This is the suction mouth of a floor robot. It takes 4 l/s of air with dust and grit from the floor up to the dust bin.

Datum: the ground, under the centre of the opening in the chassis floor; y runs rearward.
- Chassis floor: z 17 to 19.5, opening 73.4 x 22.4 mm, corners 2 mm. The piece goes in from above.
- Bin port: 62 x 13 mm, centre at z 48, in a wall at y 17.5. A 3 mm foam gasket between them should be squeezed to 2 mm.
- Two 2.6 mm tapping screws come up through the floor at x ±40, y 28.3. The bin's sloping underside leaves 8 mm of height there.
- Room: battery housing from y -11.4 forward; scraper from y 11.4 rearward, below the floor; 74 mm wide and up to z 60, but 87 mm wide below z 25 and at the screws. Three screw posts of the scraper, 5.3 mm across, stand on the floor at x 0 and ±31.5, y 18, up to z 25.

Keep 7 mm off the ground, and ride over sloped sills of 8 mm. 60,000 a year.

The air must turn from upright to level within a short depth and shouldn't slow down on the way, or grit drops out. The mouth is 68.4 x 16.5 mm, about 1,080 mm², and the port 62 x 13 mm, about 800 mm². At 4 l/s the air speeds up from 3.7 to 5 m/s.

I mould it in ABS as one hood with walls of about 2 mm. Below the top of the chassis floor, a block that fills the opening would be 3.5 mm thick at the front and 5 to 6 mm in the corners, which would sink and cool slowly. So the wall follows the throat there: its outside corners have a radius of 9.5 mm round the throat's 7.5 mm, and its front stands 1.3 mm back, which leaves 2 to 2.5 mm all round. Five ribs, 1.2 mm thick, fill out the front. Just above the floor, a plate 2 mm thick closes the opening to within 0.2 mm of its edges. The core enters through the mouth and a slide through the port, so there is no joint in the air path. The hood's front curves over in a 20 mm radius toward the bin. Round the port, a flat face of 68 x 19 mm carries the gasket at y 15.5.

The mouth ends 8 mm over the ground. A bevel of 2.6 mm across the front ribs and the edge behind them lets it ride up on sills. A flat arm on each side, 2 mm thick, runs rearward to a screw boss 7.5 mm high, which stays under the bin's slope.

CAD program (build123d, mm):

```python
"""Inlet. The brief's datum lies at y -37 here; x and z are the same."""

from functools import cache
from build123d import *

SIDES = (1, -1)  # left, right
DRAFT = 1.0
LOW_DRAFT = 0.6
THIN_FILLET = 0.7
RIB_FILLET = 0.5
FLOOR = 19.5
PILOT_26 = 2.1
BOSS_26 = 5.2
INLET_Y, INLET_L, INLET_W = -37, 73, 22
INLET_Z, INLET_LIP, INLET_RAMP = 8, 1.3, 2.6  # 4 l/s pass under the mouth at 4.8 m/s
INLET_SCREWS = [(s * 40, -8.7) for s in SIDES]
INLET_EXIT_Y = -21.5
PORT_L = 62
PORT_H = 13
INLET_PORT_Z = 48


def rect(w, h, r=0, at=(0, 0), turn=0):
    with BuildSketch() as s:
        with Locations(at):
            RectangleRounded(w, h, r, rotation=turn) if r else Rectangle(w, h, rotation=turn)
    return s.sketch


def span(x0, x1, y0, y1, r=0):
    return rect(abs(x1 - x0), abs(y1 - y0), r, ((x0 + x1) / 2, (y0 + y1) / 2))


def discs(d, *places):
    with BuildSketch() as s:
        with Locations(*(places or [(0, 0)])):
            Circle(d / 2)
    return s.sketch


def outline(*points):
    """A closed outline; a third number makes the side that ends there an arc of that radius, a second point a blend across that corner."""
    with BuildSketch() as s:
        with BuildLine():
            for a, b in zip(points, points[1:] + points[:1]):
                if len(b) == 4:
                    Bezier(a[:2], b[2:], b[:2])
                elif len(b) == 3:
                    RadiusArc(a[:2], b[:2], b[2])
                else:
                    Line(a[:2], b)
        make_face()
    face = s.sketch.face()
    return Sketch([face if face.normal_at().Z > 0 else -face])


def both(sketch):
    """A sketch and its twin on the robot's other side."""
    with BuildSketch() as s:
        add(sketch)
        mirror(about=Plane.YZ)
    return s.sketch


def prism(sketch, z0, z1, draft=0, on=Plane.XY):
    """The sketch at z0, drawn to z1 and narrowing by the draft on the way."""
    solids = []
    for face in sketch.faces():
        solid = Solid.extrude(face.moved(Pos(0, 0, z0)), (0, 0, z1 - z0))
        if draft:
            walls = [f for f in solid.faces() if abs(f.normal_at().Z) < 0.01]
            solid = solid.draft(walls, Plane((0, 0, z0), z_dir=(0, 0, z1 - z0)), draft)
        solids.append(solid.moved(on.location))
    return Part(solids) if len(solids) > 1 else solids[0]


def pad(sketch, z0, z1, draft=0, on=Plane.XY):
    add(prism(sketch, z0, z1, draft, on))


def pocket(sketch, z0, z1, draft=0, on=Plane.XY):
    add(prism(sketch, z0, z1, draft, on), mode=Mode.SUBTRACT)


def eased(room, r, where):
    """A room or a wall with those of its edges rounded whose middle passes the test."""
    solid = room.solid()
    return solid.fillet(r, [edge for edge in solid.edges() if where(edge.position_at(0.5))])


def at_level(*levels):
    return lambda at: any(abs(at.Z - z) < 0.01 for z in levels)


def inside_corners(part, where):
    """The edges along which two faces meet in a notch, if their middle passes the test."""
    faces = {}
    for face in part.faces():
        for edge in face.edges():
            faces.setdefault(edge, []).append(face)
    corners = []
    for edge, pair in faces.items():
        at = edge.position_at(0.5)
        if len(pair) == 2 and where(at):
            a, b = (face.normal_at(at) for face in pair)
            if a.dot(b) < 0.7 and pair[0].distance_to(at + (b - a * a.dot(b)).normalized() * 0.05) < 0.02:
                corners.append(edge)
    return corners


def bosses(places, root, top, d=BOSS_26, pilot=PILOT_26, depth=9, on=Plane.XY):
    """Screw bosses, d across at the top, with cored pilot holes."""
    pad(discs(d, *places), top, root, -LOW_DRAFT, on)
    pocket(discs(pilot, *places), top, top - depth * (1 if top > root else -1), LOW_DRAFT, on)


ACROSS = Plane.YZ  # sketches in (y, z), drawn along x
LENGTHWISE = Plane.XZ  # sketches in (x, z), drawn along -y


def inlet_hood(inset):
    """The hood seen from the side: up from the mouth, then over to the bin."""
    front, top, r = INLET_Y - INLET_W / 2 + INLET_LIP + inset, INLET_PORT_Z + PORT_H / 2 + 3.5 - inset, 20 - inset
    return prism(outline((front, 0), (front + 0.6, top - r), (front + 0.6 + r, top, r), (0, top + 0.3), (0, 0)), -50, 50, on=ACROSS)


def inlet_throat():
    throat = prism(rect(INLET_L - 4.6, INLET_W - INLET_LIP - 4.2, 7.5, (0, INLET_Y + INLET_LIP / 2)), INLET_Z, 60, LOW_DRAFT) & inlet_hood(2)
    return eased(throat, THIN_FILLET, lambda at: at.Z > INLET_PORT_Z)


@cache
def make_inlet():
    front = INLET_Y - INLET_W / 2
    with BuildPart() as p:
        # under the plate that closes the floor's opening, the wall follows the throat, and ribs fill out its front
        pad(rect(INLET_L, INLET_W - INLET_LIP, 9.5, (0, INLET_Y + INLET_LIP / 2)), FLOOR, INLET_Z, LOW_DRAFT)
        pad(Sketch() + [span(x - 0.6, x + 0.6, front, front + 2.5) for x in (-26, -13, 0, 13, 26)], FLOOR, INLET_Z, LOW_DRAFT)
        pocket(outline((front, INLET_Z), (front + INLET_RAMP, INLET_Z), (front, INLET_Z + INLET_RAMP)), -INLET_L, INLET_L, on=ACROSS)  # rides up over sills
        pad(rect(INLET_L, INLET_W, 2, (0, INLET_Y)), FLOOR, FLOOR + 2)
        add(prism(rect(INLET_L - 0.6, INLET_W - INLET_LIP - 0.4, 8, (0, INLET_Y + INLET_LIP / 2)), FLOOR + 2, 60, LOW_DRAFT) & inlet_hood(0))
        fillet(inside_corners(p.part, lambda at: at_level(FLOOR + 2)(at) and at.Y < INLET_Y - 3), THIN_FILLET)
        add(prism(rect(PORT_L + 6, PORT_H + 6, 7, (0, INLET_PORT_Z)), -INLET_EXIT_Y, 10 - INLET_EXIT_Y, -DRAFT, LENGTHWISE) & inlet_hood(0))
        fillet(inside_corners(p.part, lambda at: INLET_PORT_Z - PORT_H < at.Z < INLET_PORT_Z), RIB_FILLET)
        pad(both(span(INLET_L / 2 - 1.5, INLET_SCREWS[0][0] + 3, INLET_Y - 4, INLET_SCREWS[0][1])), FLOOR, FLOOR + 2)
        bosses(INLET_SCREWS, FLOOR, FLOOR + 7.5, depth=8)
        add(inlet_throat(), mode=Mode.SUBTRACT)
        pocket(rect(PORT_L, PORT_H, 3, (0, INLET_PORT_Z)), -INLET_EXIT_Y, 10 - INLET_EXIT_Y, DRAFT, LENGTHWISE)
    return p.part


result = make_inlet()
```
